The dozer blade on our tracked mower is a folded 4 mm steel sheet, held by two arms and raised by one actuator at its middle. The actuator can pull or push with 3,000 N and, locked, hold 6,000 N when the blade strikes something, and that would dent the bare sheet. Design the piece that spreads its force over the blade.

Measure down the blade's flat rear face from its top edge. The arms sit on that face from 26 to 104 mm down, with their inner faces 599.5 mm apart. The actuator's clevis has two 5 mm cheeks with a 21 mm gap, midway between the arms. Their feet are 44 mm long, centred 76 mm down, and stand on your piece. Above 10 mm the folded top flange is in the way; below, the flat runs on to about 170 mm.

Snow, gravel and wet; 400 a year.

The force enters at mid-span and leaves at the arms, so the piece runs the whole way between them: a flat plate 598 × 78 × 5 mm in S235. It leaves 0.75 mm at each arm, so it drops in without fitting.

Welded to the 4 mm sheet, it makes a face 9 mm thick. Where the two act together, bending resistance rises by (9 / 4)², about five times. How fully they do depends on the welds, so the joint should be tested at 6,000 N, the most that the locked actuator holds.

Its height matches the arms' seats, 26 to 104 mm down. That clears the flange's bend and holds the clevis feet, which stand from 54 to 98 mm down, with 6 mm left below them for a weld. Laser cutting gives the outline with 3 mm corners, and it is coated with the blade.

CAD program (FreeCAD, mm):

```python
"""Blade backing. Lies behind the blade from arm to arm, and spreads the clevis's load over it.

Drawn about its middle, which lies 65 mm down the blade's face from the top edge; x runs down the face, y along the blade.
"""

import FreeCAD as App
import Part
from FreeCAD import Vector

HALF = 308  # outer face of the side panels
BUSH_FLOAT = 0.5
ARM_T, ARM_SEAT = 5, (26, 104)  # down the blade's face
SHIM = (30, 17, 3)  # a washer on each side of an arm, picked to suit the weldments
ARM_Y = HALF - SHIM[2] - BUSH_FLOAT / 2 - ARM_T / 2
BACKING_T = 5

width = ARM_SEAT[1] - ARM_SEAT[0]
length = 2 * ARM_Y - ARM_T - 1.5

plate = Part.makeBox(width, length, BACKING_T, Vector(-width / 2, -length / 2, -BACKING_T / 2))
corners = [e for e in plate.Edges if abs(e.Length - BACKING_T) < 1e-6]

result = plate.makeFillet(3, corners)
Part.show(result)
```
